- Holds six standard microscope stubs (head 12.7 mm, pin 3.2 mm) under a sputter target, so that all get the same coat as it turns at 10 rpm.
- Datum: the turning axis and the seat below.
- Seat: 16 mm across, with an M5 stud on the axis, 9.5 mm long. The stud must not stand out of the top.
- A shutter disc of 51 mm, centred on the axis, must cover the whole stage while the target cleans itself.
- Stubs are dropped in and lifted out from above, and must sit flat.
- Load: 0.1 kg of specimens.
- Argon plasma, and a vacuum of 0.00001 mbar or better: bare metal, no blind holes that hold air. The part is unscrewed for cleaning.
- 150 a year.

An equal coat means equal paths, so all six places lie on one circle. The shutter caps the size: at 50 mm the stage is covered with 0.5 mm to spare.

On a 34 mm circle the pockets are 17 mm apart. At 15 mm across they leave 2 mm between neighbours and 0.5 mm at the rim, which carries nothing. Each stub's head has 1.15 mm round it. The pocket's lower corner has a 1 mm radius, which leaves a flat floor of 13 mm, just more than the head.

The disc is 11 mm thick, so the stud ends 1.5 mm below the top. Under the 2.5 mm pockets 8.5 mm remain. A countersink leads each pin in, and the last 6.9 mm guide it. The 3.3 mm holes go right through, so no air is trapped.

It is 6061, turned and then milled, and left bare for the vacuum.

The part in OpenSCAD (millimetres):

```openscad
// Stage.

$fn = 96;
eps = 0.01;

STAGE_D = 50;
STAGE_T = 11;
POCKET_D = 15;
POCKET_DEPTH = 2.5;
POCKET_R = 1;
POCKETS = 6;
POCKETS_D = 34;  // circle through the pocket centres
PIN_HOLE = 3.3;  // for pin stubs of 12.7 with a 3.2 pin
PIN_MOUTH = 6.5;
PIN_SINK = (PIN_MOUTH - PIN_HOLE) / 2;  // 90 degree countersink
BORE = 5;  // M5

// Pocket with a rounded floor edge, countersink and pin hole; its mouth is at z = 0.
module pocket() {
    rotate_extrude()
        polygon(concat(
            [
                [0, -STAGE_T - eps],
                [PIN_HOLE / 2, -STAGE_T - eps],
                [PIN_HOLE / 2, -POCKET_DEPTH - PIN_SINK],
                [PIN_MOUTH / 2, -POCKET_DEPTH]
            ],
            [for (a = [-90 : 5 : 0]) [
                POCKET_D / 2 - POCKET_R + POCKET_R * cos(a),
                -POCKET_DEPTH + POCKET_R + POCKET_R * sin(a)
            ]],
            [
                [POCKET_D / 2, eps],
                [0, eps]
            ]
        ));
}

difference() {
    cylinder(d = STAGE_D, h = STAGE_T);

    translate([0, 0, -eps])
        cylinder(d = BORE, h = STAGE_T + 2 * eps);

    for (k = [0 : POCKETS - 1])
        rotate([0, 0, 360 * k / POCKETS])
            translate([POCKETS_D / 2, 0, STAGE_T])
                pocket();
}
```
